Design the little pilot that a boxing robot throws out when it loses a round. Volume is 100,000 a year, for children from five.

It sits loose on a flat pan. Measured from the pan and from the seat's backrest, the room is 17 mm wide between the arms of the seat, and 19.7 mm from the backrest to the wall in front. A screw head in the closed lid hangs 24.9 mm above the pan. Nothing may snag when the seat rises 14 mm and stops.

The pilot leaves upward at about 1.3 m/s and lands on a hard floor or, at worst, in a face. It should weigh no more than 3 g. A child must be able to set it back by its head.

Because it flies, the figure should be soft, light and blunt. Soft PVC gives on impact and survives being trodden on.

It is 24 mm tall, which leaves 0.9 mm under the screw head, and 16 mm wide, with 0.5 mm to each side of the seat. The head is a 9 mm round helmet, easy to pinch, with a goggle pad in front.

The trunk and head are cored from below to a wall of about 1.8 mm, which keeps the mass near 2.7 g by estimate. The opening lies on the pan, out of sight.

Arms, forearms and legs all stand straight up from the base, like steps of 12.5, 8.5 and 5 mm. They have no gaps beneath them, so the mould opens along the height without slides, and nothing can hook on the seat as it rises. Only the goggle pad's lower edge overhangs the chest, by 0.3 mm, and soft PVC slips past that as the mould opens. Limb tops are rounded by about 1 mm, and their upright corners by about 1.4 mm.

The forearms' inner sides stand 3.8 mm from the middle and the legs' outer sides 4.6 mm, so that each forearm merges with the leg beside it. A forearm that started at 4.8 mm would leave a slit 5 mm deep and only 0.2 mm wide at the foot, and the blade of steel that forms it would soon bend or break.

The model, in CadQuery:

```python
"""Pilot. It stands on the pan at z = 0 and faces -y; the seat's backrest is at y = 7.5."""

import cadquery as cq

WALL = 1.8
DRAFT = 1
PILOT_H = 24
SIDES = (1, -1)  # left and right


def pad(x0, x1, y0, y1, start, end, draft, corner):
    """A drafted block with round corners, which narrows upward from its full size at the start."""
    plan = cq.Sketch().rect(abs(x1 - x0), abs(y1 - y0)).vertices().fillet(corner)
    return (
        cq.Workplane("XY", origin=((x0 + x1) / 2, (y0 + y1) / 2, start))
        .placeSketch(plan)
        .extrude(end - start, taper=draft)
    )


def pilot_figure(wall=0.0):
    trunk = (
        pad(-5.6 + wall, 5.6 - wall, -4.4 + wall, 5.8 - wall, -wall, PILOT_H - 9.5 - wall, 2, 4 - wall)
        .faces(">Z").edges().fillet(1.8 - wall / 2)
    )
    helmet = (
        cq.Workplane("XY", origin=(0, 0.7, 8))
        .circle(4.5 - wall)
        .extrude(PILOT_H - 8 - wall, taper=DRAFT)
        .faces(">Z").edges().fillet(3.8 - wall)
    )
    return trunk.union(helmet)


figure = pilot_figure()
for s in SIDES:
    for x0, x1, y0, y1, top, radius in (
        (4.4, 8, -2.6, 3, 12.5, 1.3),
        (3.8, 7.8, -7, 0, 8.5, 1.1),
        (0.7, 4.6, -9.6, -3, 5, 1.2),
    ):  # arm, forearm, leg; the last two overlap, so that no slit parts them
        limb = (
            pad(s * x0, s * x1, y0, y1, 0, top, DRAFT, radius + 0.3 - 0.05)
            .faces(">Z").edges().fillet(radius - 0.3)
        )
        figure = figure.union(limb)
figure = figure.union(pad(-2.9, 2.9, -4.25, 0, 12, PILOT_H - 4.2, DRAFT, 1))  # goggles
figure = figure.cut(pilot_figure(WALL))

result = figure
```
